- Job: a weather bar above a cover on a robot's mast. It keeps rain that runs down the mast off the cover's top joint.
- Mast front: upright 3 mm sheet, 118 mm wide. Its corners are bent back at an outside radius of 6 mm, so the middle 106 mm are flat. Datum: its vertical centre line, and height above the mast's base.
- Threads in the sheet: two M3, at −36 and +42 mm across, height 277.
- The cover below is 74 mm wide, centred 6 mm to the plus side. Its top edge is at height 266, and it stands 14 mm out.
- A screw plug above, 13 mm across, is centred at +10 mm, height 318, and must stay free.
- The mast's front rises and sinks with the bar on it, so each gram counts a little; nothing else loads it.
- Outdoors, painted surroundings. The mast's covers, this bar among them, are bedded on it in non-setting sealant. 60 a year.

The bar has to overhang the cover on three sides. It is 104 mm wide, 15 mm more than the cover at each end, and 16 mm thick, so it stands 2 mm proud. That is too little for water to drip clear of the cover's face: a hanging drop is some 5 mm across, and creeps back to the seam between bar and cover. Its lower edge sits right on the cover's top at height 266, so the bar's underside must be bedded there in the same sealant as its back. At 22 mm high it ends at 288, well below the plug. Its plus end reaches 58 mm, 5 mm past the flat, and stands up to 2.7 mm off the bend there; water behind that end runs down at least 10 mm outside the cover.

It is milled from 6061 and left solid. It weighs only about 100 g, and hollowing so narrow a bar would cost more time than the weight is worth.

The sheet offers just 3 mm of thread. Counterbores 7 mm deep leave 9 mm under the screw heads, so a standard M3 × 12 screw fills the thread exactly and its head is sunk out of sight. The corners are rounded by 3 mm, and the bar is powder-coated.

The model, in CadQuery:

```python
"""Front bar. The origin is the middle of its back, 6 mm to the plus side of the mast's centre line at height 277; x runs across to the plus side, y up and z out from the mast."""

import math
import cadquery as cq

CLEAR = {2: 2.4, 3: 3.4, 4: 4.5, 5: 5.5, 6: 6.6, 8: 9}
CAP_HEAD = {2: (3.8, 2, 1.5), 3: (5.5, 3, 2.5), 4: (7, 4, 3), 5: (8.5, 5, 4), 6: (10, 6, 5), 8: (13, 8, 6)}  # diameter, height, key
FRONT_BAR = (104, 22, 16, 6, 277)
FRONT_BAR_SCREWS = [(-42, 0), (36, 0)]

width, height, t = FRONT_BAR[:3]
under_head = 9

result = (
    cq.Workplane("XY")
    .box(width, height, t, centered=(True, True, False))
    .edges("|Z")
    .fillet(3)
    .faces(">Z")
    .workplane(origin=(0, 0, 0))
    .pushPoints(FRONT_BAR_SCREWS)
    .cboreHole(CLEAR[3], math.ceil(CAP_HEAD[3][0] + 0.5), t - under_head)
)
```
